Body of a two-stage hand pump that carries lever, tank and valves. Datum: the plunger's axis at deck level; y rearward, z up.

- Plunger: steps of 24 and 11 mm. The step moves between z 69 and 93, the lower end between 27 and 51.
- Lever: 35 wide plus a 2 mm washer each side, on a 10 mm pin at y 20, z 129. It stops on a face at z 102.5.
- Tank: mouth 81.4 mm, axis z 45, rim at y −46; O-ring 77 x 2.5, M8 tie rod on the axis.
- Lever catch: 3.5 mm wire at y −34, z 93.5.
- Valves: three 6.5 mm balls, two M10 x 1 relief cartridges, M12 x 1 release stem. The inlet's ball closes toward the tank, on an M10 x 1 seat that screws in from there; the other two sit in the body.
- Outlet: G3/8, rearward, z 52.

Pressure: 690 bar in the small stage, 13 in the large. The lever pulls its pin up with 6.5 kN; the hand presses 490 N down at y −293. Outdoors, 400 a year.

I mill the body from 7075-T6 and paint it. At 400 a year a casting pattern doesn't pay, and pores would leak at 690 bar.

The block is 68 mm wide. In the plain 11 mm bore the hoop stress is about 73 MPa; crossing holes raise it several times, so they need a pressure test. Every passage is straight and drilled from outside; three plugs close the ends that would leak. Both relief cartridges face the tank and spill straight into it. The unloading valve's way is 7 mm, so that a deburring tool reaches its crossing.

The large bore's floor at z 63 stays 6 mm below the step. Two ears, 14.3 mm thick and 39.4 apart, hold the pin. A spigot of 80.6 mm with an O-ring groove takes the tank.

The hand tries to lift the rear: 490 × 255/71 = 1.8 kN about the block's front edge. Two M8 threads from below, at y 33, hold it. Feet 120 mm wide take two M6 bolts.

The part in FreeCAD (millimetres):

```python
"""Pump body. The valves' seats are reamed; each ball is struck once onto its seat, which coins it."""

from math import acos, atan2, cos, hypot, radians, sin, sqrt, tan
import FreeCAD as App
import Part
from FreeCAD import Vector

M6_FREE = 6.6
PORT_PITCH = 1.337
PORT_DEPTH = 12.2
AXIS_H = 45
BODY_W, BODY_TOP, BODY_REAR, SHOULDER_H, NOSE_H = 68, 102.5, 43, 75, 90
FLANGE_R, FLANGE_Y, FLANGE_T, TANK_SEAT_R, TANK_SEAT_L = 44, -46, 8, 40.3, 12
FRONT_Y = FLANGE_Y - TANK_SEAT_L
EAR_GAP = 39.4
EAR_FRONT = 8
EAR_R = 13
PIVOT_Y = 20
PIVOT_H = 129
PIVOT_D = 10
PUMP_FOOT_W, PUMP_FOOT_H, PUMP_FOOT_Y, PUMP_FOOT_L, PUMP_BOLT_X = 120, 15, -7, 34, 45
PUMP_SCREWS, PUMP_THREAD = [(-23, 33), (23, 33)], 16.5  # from below, against the lever's prying
LUG_T = 5
CATCH_Y = -34
CATCH_H = 93.5
BIG_D, BIG_FLOOR, SMALL_D, SMALL_FLOOR = 24, 63, 11, 14
LOW_H, INLET_H, HIGH_H, OUTLET_H, TRANSFER_Y, RISER_Y = 65, 33.5, 17, 52, -17, 26  # oil ways
WAY_D = 5
RISER_D = 7
CHAMBER_D = 9
VALVE_DEPTH = 21
PLUG_SINK = 6
INLET_DEPTH = 22.5
LOW_D = 7  # the unloader's way lets a deburring tool reach the transfer way's mouth
LOW_END, DRAIN_END, TRANSFER_REACH, RISER_DEPTH, RELIEF_PORT, ROD_THREAD, RELEASE_THREAD = -10, 22.5, 58, 82, 12, 17, (9.5, 14)
PLUG_L = 8
PLUG_ROOM = 24
PLUG_THREAD = 8.5
OUTLET_D = 16.662
RELEASE_H, RELEASE_TILT, RELEASE_SEAT, RELEASE_FACE, BOSS_R, BOSS_X = 40, 13, 10, 39, 11, 42
SEAT_D = 4
LAND_D = 10
DRAIN_D = 6
DRAIN_AT = 14
STOP_AT = 17
STOP_SINK = 3.5
STOP_THREAD = 10.5
LUG_HOLE = 3.7
RELEASE = Vector(0, RISER_Y, RELEASE_H)
outward = Vector(cos(radians(RELEASE_TILT)), 0, sin(radians(RELEASE_TILT)))
DRAIN = RELEASE + outward * DRAIN_AT
STOP = RELEASE + outward * (RELEASE_SEAT + STOP_AT) + Vector(0, BODY_REAR - RISER_Y, 0)
CONE = tan(radians(30))
TANK_GLAND = (TANK_SEAT_R - 1.6, FRONT_Y + 3, FRONT_Y + 6.4)


def spin(outline, at=(0, 0, 0), into=(0, 0, 1)):
    """Revolves what lies between an outline and the axis that runs from a point into a direction."""
    points = list(dict.fromkeys([(0, outline[0][1]), *outline, (0, outline[-1][1])]))
    wire = Part.makePolygon([Vector(r, 0, h) for r, h in points + points[:1]])
    solid = Part.Face(wire).revolve(Vector(0, 0, 0), Vector(0, 0, 1), 360)
    solid.Placement = App.Placement(Vector(at), App.Rotation(Vector(0, 0, 1), Vector(into)))
    return solid


def rounded(solid, radius, middles):
    """Fillets the edges that have their middles at these points."""
    edges = [e for e in solid.Edges if any(e.CenterOfMass.distanceToPoint(Vector(m)) < 0.01 for m in middles)]
    return solid.makeFillet(radius, edges)


def point(d, angle=140):
    """Length of a drill's point."""
    return d / 2 / tan(radians(angle / 2))


VALVE_DRILL = VALVE_DEPTH - point(CHAMBER_D) + point(WAY_D)


def hole(at, into, d, depth, flat=False):
    tip = [] if flat else [(0, depth + point(d))]
    return spin([(d / 2, 0), (d / 2, depth)] + tip, at, into)


def tapped(at, into, d, pitch, depth, drilled=None):
    """A thread of that depth, in a hole that is drilled two pitches deeper."""
    core = round(d - pitch, 1)
    drilled = drilled or depth + 2 * pitch
    return spin([(d / 2, 0), (d / 2, depth), (core / 2, depth), (core / 2, drilled), (0, drilled + point(core))], at, into)


ahead = (0, 1, 0)
block_y = FLANGE_Y + FLANGE_T

side = [(block_y, 0), (BODY_REAR, 0), (BODY_REAR, BODY_TOP), (PIVOT_Y + EAR_R + 1, PIVOT_H + EAR_R), (EAR_FRONT, PIVOT_H + EAR_R), (EAR_FRONT, SHOULDER_H),
        (block_y + 18, SHOULDER_H), (block_y, SHOULDER_H + 10)]
wire = Part.makePolygon([Vector(-BODY_W / 2, y, z) for y, z in side + side[:1]])
body = Part.Face(wire).extrude(Vector(BODY_W, 0, 0))
body = rounded(body, 10, [(0, PIVOT_Y + EAR_R + 1, PIVOT_H + EAR_R), (0, EAR_FRONT, PIVOT_H + EAR_R)])
body = rounded(body, 8, [(0, EAR_FRONT, SHOULDER_H), (0, block_y + 18, SHOULDER_H)])
body = body.cut(Part.makeBox(EAR_GAP, 2 * BODY_REAR, PIVOT_H, Vector(-EAR_GAP / 2, -BODY_REAR, BODY_TOP)))
body = body.fuse(Part.makeBox(EAR_GAP, BODY_REAR - block_y, NOSE_H, Vector(-EAR_GAP / 2, block_y, 0)))

# Round nose and the catch's lug
nose_r = EAR_GAP / 2
neck_y = -sqrt(nose_r**2 - (LUG_T / 2) ** 2)
mid = nose_r * sqrt(0.5)
lug = Part.makePolygon([
    Vector(-LUG_T / 2, neck_y, NOSE_H),
    Vector(-LUG_T / 2, FLANGE_Y, NOSE_H),
    Vector(LUG_T / 2, FLANGE_Y, NOSE_H),
    Vector(LUG_T / 2, neck_y, NOSE_H),
])
right = Part.Arc(Vector(LUG_T / 2, neck_y, NOSE_H), Vector(mid, -mid, NOSE_H), Vector(nose_r, 0, NOSE_H)).toShape()
rear = Part.makePolygon([
    Vector(nose_r, 0, NOSE_H),
    Vector(nose_r, BODY_REAR, NOSE_H),
    Vector(-nose_r, BODY_REAR, NOSE_H),
    Vector(-nose_r, 0, NOSE_H),
])
left = Part.Arc(Vector(-nose_r, 0, NOSE_H), Vector(-mid, -mid, NOSE_H), Vector(-LUG_T / 2, neck_y, NOSE_H)).toShape()
top = Part.Face(Part.Wire([*lug.Edges, right, *rear.Edges, left])).extrude(Vector(0, 0, BODY_TOP - NOSE_H))
top = rounded(top, 8.5, [(x, neck_y, (NOSE_H + BODY_TOP) / 2) for x in (-LUG_T / 2, LUG_T / 2)])
body = body.fuse(top)

# Flange, with flanks that run from its round to the corners under the lug
corner_x, corner_h = 2 * LUG_T, NOSE_H - AXIS_H
touch = atan2(corner_h, corner_x) - acos(FLANGE_R / hypot(corner_x, corner_h))
touch_x, touch_h = FLANGE_R * cos(touch), AXIS_H + FLANGE_R * sin(touch)
flanks = Part.makePolygon([
    Vector(-touch_x, block_y, touch_h),
    Vector(-corner_x, block_y, NOSE_H),
    Vector(corner_x, block_y, NOSE_H),
    Vector(touch_x, block_y, touch_h),
])
arc = Part.Arc(Vector(touch_x, block_y, touch_h), Vector(0, block_y, AXIS_H - FLANGE_R), Vector(-touch_x, block_y, touch_h)).toShape()
flange = Part.Face(Part.Wire([*flanks.Edges, arc])).extrude(Vector(0, -FLANGE_T, 0))
body = body.fuse(flange)
body = body.fuse(
    spin([(TANK_SEAT_R - 1, FRONT_Y), (TANK_SEAT_R, FRONT_Y + 1), (TANK_SEAT_R, TANK_GLAND[1]), TANK_GLAND[:2], TANK_GLAND[::2], (TANK_SEAT_R, TANK_GLAND[2]),
          (TANK_SEAT_R, FLANGE_Y)], (0, 0, AXIS_H), ahead)
)

foot = Part.makeBox(PUMP_FOOT_W, PUMP_FOOT_L, PUMP_FOOT_H, Vector(-PUMP_FOOT_W / 2, PUMP_FOOT_Y - PUMP_FOOT_L / 2, 0))
foot = rounded(foot, 8, [(0, PUMP_FOOT_Y + y, PUMP_FOOT_H) for y in (-PUMP_FOOT_L / 2, PUMP_FOOT_L / 2)])
body = body.fuse(foot)

face = RELEASE + outward * RELEASE_FACE
body = body.fuse(Part.makeCylinder(BOSS_R, BOSS_X, Vector(0, RISER_Y, face.z), Vector(1, 0, 0)))
body = body.removeSplitter()

for x in (-PUMP_BOLT_X, PUMP_BOLT_X):
    body = body.cut(hole((x, PUMP_FOOT_Y, 0), (0, 0, 1), M6_FREE, PUMP_FOOT_H))
for x, y in PUMP_SCREWS:
    body = body.cut(tapped((x, y, 0), (0, 0, 1), 8, 1.25, PUMP_THREAD))
body = body.cut(hole((-BODY_W, PIVOT_Y, PIVOT_H), (1, 0, 0), PIVOT_D, 2 * BODY_W))
body = body.cut(hole((-LUG_T, CATCH_Y, CATCH_H), (1, 0, 0), LUG_HOLE, 2 * LUG_T))

# The plunger's two bores, with lead-ins for its seals
body = body.cut(
    spin([(BIG_D / 2 + 1, BODY_TOP), (BIG_D / 2, BODY_TOP - 1), (BIG_D / 2, BIG_FLOOR), (SMALL_D / 2 + 1, BIG_FLOOR), (SMALL_D / 2, BIG_FLOOR - 1)])
)
body = body.cut(hole((0, 0, BIG_FLOOR), (0, 0, -1), SMALL_D, BIG_FLOOR - SMALL_FLOOR))

# From the tank: unloader, tie rod, inlet valve, overload valve, drain
for h, d, reach in ((LOW_H, LOW_D, LOW_END - FRONT_Y), (HIGH_H, WAY_D, -FRONT_Y)):
    body = body.cut(tapped((0, FRONT_Y, h), ahead, 10, 1, RELIEF_PORT))
    body = body.cut(hole((0, FRONT_Y, h), ahead, d, reach))
body = body.cut(tapped((0, FRONT_Y, AXIS_H), ahead, 8, 1.25, ROD_THREAD))
inlet = (0, FRONT_Y, INLET_H)
body = body.cut(hole(inlet, ahead, 10, PLUG_L + 2, flat=True))
body = body.cut(hole(inlet, ahead, CHAMBER_D, INLET_DEPTH, flat=True))
body = body.cut(hole(inlet, ahead, WAY_D, TRANSFER_Y - FRONT_Y))
body = body.cut(hole((DRAIN.x, FRONT_Y, DRAIN.z), ahead, DRAIN_D, DRAIN_END - FRONT_Y))

# Transfer valve from below, outlet valve from behind, and the riser to the outlet
body = body.cut(hole((0, TRANSFER_Y, 0), (0, 0, 1), PLUG_ROOM, PLUG_SINK, flat=True))
for at, into, reach in (((0, TRANSFER_Y, PLUG_SINK), (0, 0, 1), TRANSFER_REACH), ((0, BODY_REAR, HIGH_H), (0, -1, 0), BODY_REAR)):
    body = body.cut(tapped(at, into, 10, 1, PLUG_THREAD, VALVE_DRILL))
    body = body.cut(hole(at, into, WAY_D, reach))
body = body.cut(tapped((0, RISER_Y, BODY_TOP), (0, 0, -1), 10, 1, PLUG_THREAD))
body = body.cut(hole((0, RISER_Y, BODY_TOP), (0, 0, -1), RISER_D, RISER_DEPTH))
body = body.cut(tapped((0, BODY_REAR, OUTLET_H), (0, -1, 0), OUTLET_D, PORT_PITCH, PORT_DEPTH))

# Release valve
inward = outward * -1
body = body.cut(hole(face, outward, 25, 10, flat=True))
body = body.cut(hole(face, inward, 12, RELEASE_THREAD[0], flat=True))
body = body.cut(spin([(5.5, 0), (5.5, RELEASE_THREAD[1]), (LAND_D / 2, RELEASE_THREAD[1] + 0.5 / CONE)], face, inward))  # leads the seal in
body = body.cut(hole(face, inward, LAND_D, RELEASE_FACE - RELEASE_SEAT, flat=True))
body = body.cut(hole(face, inward, SEAT_D, RELEASE_FACE))
body = body.cut(hole(STOP, (0, -1, 0), 7.5, STOP_SINK, flat=True))
body = body.cut(tapped(STOP - Vector(0, STOP_SINK, 0), (0, -1, 0), 4, 0.7, STOP_THREAD))

result = body.removeSplitter()
Part.show(result)
```
